The hollow side beams of our overhead gantry need closing at the ends, to keep chips, dust and hands out. Each beam ends in a flat steel frame, 200 mm square outside with 16 mm corner radii, and with a 150 mm square opening. The frame has four M6 threads at (±82, ±82) mm from its centre. Nothing loads the closure beyond a knock from a passing pallet or a hand leaning on it. It must come off with a hex key, and it may not stick out past the frame's outline. It need not seal against water. Three go on each machine, 120 a year in all.

A flat plate does everything asked here. It is 192 mm square, so it stays 4 mm inside the frame all round; a beam that is slightly off size doesn't show as a step. It overlaps the 150 mm opening by 21 mm on every side.

S235 sheet 4 mm thick stays flat over the opening and takes a knock without ribs or folded edges. The four 6.6 mm holes let M6 screws find their threads. They lie 14 mm from the edges, and the corners have the same 14 mm radius, so the margin round each screw is even.

Laser cutting makes outline and holes together with no tooling, and the cap is then painted.

The part in CadQuery (millimetres):

```python
"""End cap."""

import cadquery as cq

CLEAR = {4: 4.5, 5: 5.5, 6: 6.6, 8: 9, 10: 11, 12: 13.5, 16: 17.5, 24: 26}  # clearance holes, ISO 273

CAP_W = 192
CAP_R = 14
CAP_T = 4
CAP_SCREWS = 164

screw = 6

result = (
    cq.Workplane("XY")
    .rect(CAP_W, CAP_W)
    .extrude(CAP_T)
    .edges("|Z")
    .fillet(CAP_R)
    .faces(">Z")
    .workplane(origin=(0, 0, CAP_T))
    .rarray(CAP_SCREWS, CAP_SCREWS, 2, 2)
    .hole(CLEAR[screw])
)
```
